A sheet-metal guard over a crank is fixed at one end to a steel casing wall by this part. Depths count from the guard's outer face toward the wall, heights from the jet's axis. The guard's end flange is 2 thick, square to the jet, and reaches 80 deep. It has two 10 mm holes, 63 deep, at 105 and 165 below the axis, and its bolts can only be reached from outside.

At the flange's inner face the wall lies 125 deep. The wall slants by 22°, so it comes 0.4 nearer for every millimetre further under the guard. Inside, the guard is free from 195 below the axis to 20 above. A moving link passes through the flange down to a depth of 24; keep 20 clear of it. The guard weighs about 4 kg, and someone may lean on it with 500 N. Damp air; 40 a year.

A flat plate does it, 202 × 76 × 8 in S235, laser-cut and welded to the wall by its long edge. It lies against the inside of the flange, so the guard slips over it. Because the bolts are reached from outside only, the plate itself is tapped M8 at the two holes, and 8 thick gives a full diameter of thread.

It starts 46 deep, which keeps 22 from the link and laps the flange by 34, with the holes midway. Its ends stay 6 and 7 short of the guard's inside.

The foot is cut square at a depth of 122. On the slanted wall it touches along one edge and opens by 8 × tan 22° = 3.2 at the other, which the weld fills; a bevel would be an extra step.

Leaning sideways on the guard at its outer face, 122 from the foot, bends the plate with 500 × 122 = 61,000 N·mm, or 28 MPa.

The model, in CadQuery:

```python
"""Guard bracket. Welded on the casing's rear wall, square to the jet; X is up, and Y the depth."""

from math import cos, radians, sin
import cadquery as cq

REAR_Y = 488
RUNNER_FACE = -97
JET_ANGLE = 22
GUARD_OUT = 358
GUARD_T = 2
CRANK_GUARD = ((258, 470), (-197, 22))
GUARD_BRACKET_T, GUARD_BRACKET_UPS, GUARD_BRACKET_DEPTH, CRANK_GUARD_BOLTS = 8, (-188, 14), 46, [(-165, 63), (-105, 63)]  # the bolts as (up, depth)


def rear_wall_depth(station):
    jet_y = -RUNNER_FACE + station * sin(radians(JET_ANGLE))
    return GUARD_OUT - (REAR_Y - jet_y) / cos(radians(JET_ANGLE))


foot = rear_wall_depth(CRANK_GUARD[0][1] - GUARD_T - GUARD_BRACKET_T)
bracket = (
    cq.Workplane("XY", origin=(GUARD_BRACKET_UPS[0], GUARD_BRACKET_DEPTH, 0))
    .box(GUARD_BRACKET_UPS[1] - GUARD_BRACKET_UPS[0], foot - GUARD_BRACKET_DEPTH, GUARD_BRACKET_T, centered=False)
    .faces(">Z")
    .workplane(origin=(0, 0, 0))
    .pushPoints(CRANK_GUARD_BOLTS)
    .hole(8)
)

result = bracket
```
